Everything on a 57 kg indoor robot stands on this plate or hangs from it, inside a cover of 209 mm inner radius; 200 a year. From its centre, y rearward, it meets M10 castor stems at (±77, ±140), whose wheels trail by 22 mm, pivot blocks (M6 at ±92, −53 and −73; 6 mm dowels at x ±112), side walls (M6 at ±92, 53 and 73), M5 screws at (±130, 56), (±40, ±115), (±45, 178), (±55, ±111), M4 at (±52, −158), (±44, 146), and a 16 mm bush at (±94, 37). Either side of front and rear come M6 at 55° on radius 194 and M4 at 14° and 46° on radius 198.

A 136 × 200 battery passes the middle. Arms with brakes swing at x 122 to 153, y −44 to 38, 140 mm wheels turn outside them, and cables sway at (±92.5, 0). The castors may carry everything.

The plate has to hold its neighbours in line and carry the robot between castors 280 mm apart, although battery, arms and cables take much of its middle. I cut it from 10 mm S235 by laser, with a radius of 204 mm. That thickness gives the castor stems about 9 mm of thread in the plate itself, so no nuts are needed, and the weight sits low.

The battery's opening is 137.5 × 201.5 mm, so its edges locate the pack with 0.75 mm of play. The weakest place is beside it at y = 0, where the cable openings leave two strips 16 mm wide. With the full weight on the castors and their wheels turned outward, 280 N × 162 mm = 45 N m acts there. On 542 mm³ that is 84 MPa, little more than a third of the yield stress.

The dowel holes are reamed in the same jig that guides the taps, because they set the direction of the wheels. The outer notches are open to the rim, so each drive unit goes in from below. Powder coating protects the steel. The dowel holes and threads are plugged for it, since the dowels have only 0.02 mm of play.

The model, in build123d:

```python
"""Floor plate."""

import math
from build123d import *

HEIGHT = 1462
SEAM_ANGLE = 55
SEAMS = (SEAM_ANGLE, 180 - SEAM_ANGLE, 180 + SEAM_ANGLE, -SEAM_ANGLE)
STRIP_SCREW_R = 194
BAND_SCREW_R, BAND_SCREW_ANGLES = 198, (14, 46, 134, 166, 194, 226, 314, 346)
FRAME_R, FRAME_FLAT = 204, 197
FLOOR_T = 10
BATTERY_PLAY = 0.75
TRAY_SCREWS = (110, 222)
WALL_SCREW_X = 92
BUSH_X = 94
BUSH_Y = 37
BUSH_HOLE = 16
LEAD_WAY_X, LEAD_WAY_W = (85, 101), 32  # the motor's cable swings in this opening of floor and wall, clear of its edges
PIVOT_Y = -63
ARM_X = 122
ARM_T = 16
ARM_MID = ARM_X + ARM_T / 2
SPRING_Y = 56
BLOCK_PITCH = 20
DOWEL = (6, 16)
DOWEL_X = 112
DOWEL_PLAY = 0.02
WHEEL_NOTCH_X, WHEEL_NOTCH_Y, ARM_NOTCH_X, ARM_NOTCH_Y = 147, 78, 120.5, (-47, 42)
CASTOR_X = 77
CASTOR_Y = 140
CASTOR_STEM = (10, 15)
BATTERY = (136, 200, 76)
SHELF_SCREW = (40, 115)
NETWORK_Y = -158
NETWORK_SCREWS = (104, 0)
CONVERTER_Y = 146
CONVERTER_SCREWS = (88, 0)
BRACKET_SCREW = (45, 178)
CLEARANCE = {2.2: 2.5, 2.9: 3.2, 3: 3.4, 4: 4.5, 5: 5.5, 6: 6.6, 8: 9}
SUB = Mode.SUBTRACT


def around(r, angle):
    return r * math.sin(math.radians(angle)), -r * math.cos(math.radians(angle))


def ring_of(r, angles):
    return [around(r, a) for a in angles]


def grid(pitch, x=0, y=0):
    """The corners of a rectangle about x, y; two points where one pitch is 0."""
    return sorted({(x + i * pitch[0] / 2, y + j * pitch[1] / 2) for i in (-1, 1) for j in (-1, 1)})


def both_sides(points):
    return [(side * x, y) for side in (1, -1) for x, y in points]


CASTOR_POINTS = grid((2 * CASTOR_X, 2 * CASTOR_Y))
BLOCK_POINTS = both_sides(grid((0, BLOCK_PITCH), WALL_SCREW_X, PIVOT_Y))
WALL_POINTS = [(x, -y) for x, y in BLOCK_POINTS]
DOWEL_POINTS = both_sides(grid((0, BLOCK_PITCH), DOWEL_X, PIVOT_Y))
TRAY_POINTS = grid(TRAY_SCREWS)
BUSH_POINTS = both_sides([(BUSH_X, BUSH_Y)])
SPRING_POINTS = both_sides([(ARM_MID, SPRING_Y)])
SHELF_POINTS = grid((2 * SHELF_SCREW[0], 2 * SHELF_SCREW[1]))
BRACKET_POINTS = both_sides([BRACKET_SCREW])
FLOOR_UNIT_POINTS = grid(NETWORK_SCREWS, 0, NETWORK_Y) + grid(CONVERTER_SCREWS, 0, CONVERTER_Y)
BAND_POINTS = ring_of(BAND_SCREW_R, BAND_SCREW_ANGLES)
STRIP_POINTS = ring_of(STRIP_SCREW_R, SEAMS)


def holes(d, points):
    with Locations(*points):
        Cylinder(d / 2, 2 * HEIGHT, mode=SUB)


with BuildPart() as plate:
    with BuildSketch() as outline:
        Circle(FRAME_R)
        split(bisect_by=Plane.XZ.offset(FRAME_FLAT), keep=Keep.BOTTOM)
        with Locations(*both_sides([(WHEEL_NOTCH_X + 50, 0)])):
            Rectangle(100, 2 * WHEEL_NOTCH_Y, mode=SUB)
        with Locations(*both_sides([(ARM_NOTCH_X + 25, sum(ARM_NOTCH_Y) / 2)])):
            Rectangle(50, ARM_NOTCH_Y[1] - ARM_NOTCH_Y[0], mode=SUB)
        with Locations(*both_sides([(LEAD_WAY_X[0] + 25, 0)])):
            Rectangle(50, LEAD_WAY_W, mode=SUB)
        fillet([v for v in outline.vertices() if LEAD_WAY_X[0] - 1 < abs(v.X) and abs(v.Y) > 1], FLOOR_T / 2)
        RectangleRounded(BATTERY[0] + 2 * BATTERY_PLAY, BATTERY[1] + 2 * BATTERY_PLAY, 4, mode=SUB)  # its edges locate the battery
    extrude(amount=FLOOR_T)
    holes(DOWEL[0] + DOWEL_PLAY, DOWEL_POINTS)
    holes(CASTOR_STEM[0], CASTOR_POINTS)
    holes(BUSH_HOLE, BUSH_POINTS)
    holes(CLEARANCE[6], BLOCK_POINTS + STRIP_POINTS)
    holes(6, WALL_POINTS)
    holes(5, SPRING_POINTS + SHELF_POINTS + BRACKET_POINTS + TRAY_POINTS)
    holes(4, BAND_POINTS + FLOOR_UNIT_POINTS)

result = plate.part
```
